Our driverless sprayer may lean on a post with 5 kN before its brakes hold. The front bumper is a 38 × 2.5 mm tube, bent to a U, and alone it is too weak. Design the piece that stiffens it from behind.

Take the tube's front centre line as datum. The front run lies across the machine; its side runs lie 606 mm either side of the middle. The bends have a centre-line radius of 76. Two arms, 8 thick and centred 370 either side of the middle, carry the tube. Their flat tops lie 2 mm below the tube's centre height and reach 70 mm behind the datum. Brackets inside the side runs begin 147 mm behind the datum.

It lives outdoors among mud and stones. 300 a year.

With 5 kN in the middle of the 740 mm between the arms, the bending moment is 0.93 kNm. The tube's section modulus is 2,320 mm³, so alone it would see about 400 MPa and bend for good. A flat web welded along its rear turns tube and web into one deeper beam.

I laser-cut it from 4 mm S235. It is 48 mm deep along the front, which lies wholly on the arms' flat tops. Tube and plate together have 291,000 mm⁴, and the stress falls to 157 MPa, or 200 with the post at a corner.

The outer edge follows the inside of the tube, 1,174 mm across, with 57 mm corner radii to match the bends. At each end the plate widens into a gusset that runs about 126 mm back along the side run and holds the bend's shape. Its rounded tip stops just short of the bracket. The inner corners have 40 mm radii, so that no notch starts where the depth changes.

The part in build123d (millimetres):

```python
"""Bumper plate. x runs rearward, with the tube's front centre line at x = -1196; z = 0 is the underside, which lies on the arms' flat tops."""

from build123d import *

PLATE = 4
BUMPER_X = -1196
BUMPER_HALF = 606
BUMPER_D = 38
BUMPER_BEND = 76


def outline(*corners):
    """A face through corners (u, v), or (u, v, radius) where they are rounded."""
    with BuildSketch() as sketch:
        with BuildLine():
            FilletPolyline(*[c[:2] for c in corners], radius=[c[2] if len(c) > 2 else 0 for c in corners], close=True)
        make_face()
    face = sketch.face()
    return Sketch([face if face.normal_at().Z > 0 else -face])


def symmetric(half, about="v"):
    """The outline of these corners and of their mirror image in the u or v axis."""
    k = "vu".index(about)
    return outline(*half, *[(*c[:k], -c[k], *c[k + 1:]) for c in half[::-1] if c[k]])


front, half = BUMPER_X + BUMPER_D / 2, BUMPER_HALF - BUMPER_D / 2
with BuildPart() as plate:
    extrude(symmetric([(front, half, BUMPER_BEND - BUMPER_D / 2), (front + 130, half, 5), (front + 48, half - 140, 40)], "u"), PLATE)

result = plate.part
```
